Each powered door on our delivery robot is a thin curved plastic skin. It needs an upright member near its hinge side to join the lower hinge arm to the driven upper rail.

Heights are above the floor. The arm's top face is at 320 mm and the rail's underside at 888.5. Each has two 4.5 mm holes on the member's axis, 8 mm apart, in line square to the skin, and is 9.53 mm thick. The skin's inner face has a radius of 542 mm and will be glued along the member, whose axis is 9.6 mm behind it.

The drive turns the rail with up to 2.8 N m. If the door's foot catches on something, all of that goes down this member. The free edge is 236 mm away and should not lag by more than 2 mm. Two per robot, 600 a year.

Twist decides the section. A solid 18 mm square bar of 6061-T6, 568.5 mm long, turns by 2,800 × 568.5 / (0.141 × 18⁴ × 26,000) = 0.004 rad under the full torque. At the free edge that is 1 mm. A 12 mm bar would give five times as much.

Square bar also offers the skin a flat face 18 mm wide. With the axis 9.6 mm back, that leaves 0.6 mm for adhesive in the middle and slightly less at the edges, so the face needs no machining to the curve.

The bar is sawn to length, and its two ends set the distance between arm and rail. Each end has two M4 threads, 10 mm deep and 8 mm apart. Two screws keep the arm or rail from turning on the bar better than one in the middle. In 4.5 mm holes they too hold by friction: tightened to 2 N m, each presses with about 2,500 N, and at a friction coefficient of 0.2 the pair holds 2 × 2,500 × 0.2 × 4 = 4,000 N mm against the drive's 2,800. If they slipped, they would bear on their holes only after 0.25 / 4 = 0.06 rad, which is 15 mm at the free edge, so they must be tightened to that torque. There is 3 mm of metal outside each thread.

The part in CadQuery (millimetres):

```python
"""Door spine. z = 0 is its lower end, 320 mm above the floor; x points to the skin."""

import cadquery as cq

SPINE = 18
SPINE_FOOT = 320
SPINE_TOP = 888.5
SPINE_HOLES = 8
SPINE_TAP = 10
SIDES = (-1, 1)

length = SPINE_TOP - SPINE_FOOT
spots = [(i * SPINE_HOLES / 2, 0) for i in SIDES]

spine = cq.Workplane("XY").rect(SPINE, SPINE).extrude(length)
for z in (0, length - SPINE_TAP):
    holes = cq.Workplane("XY", origin=(0, 0, z)).pushPoints(spots).circle(4 / 2).extrude(SPINE_TAP)
    spine = spine.cut(holes)

result = spine
```
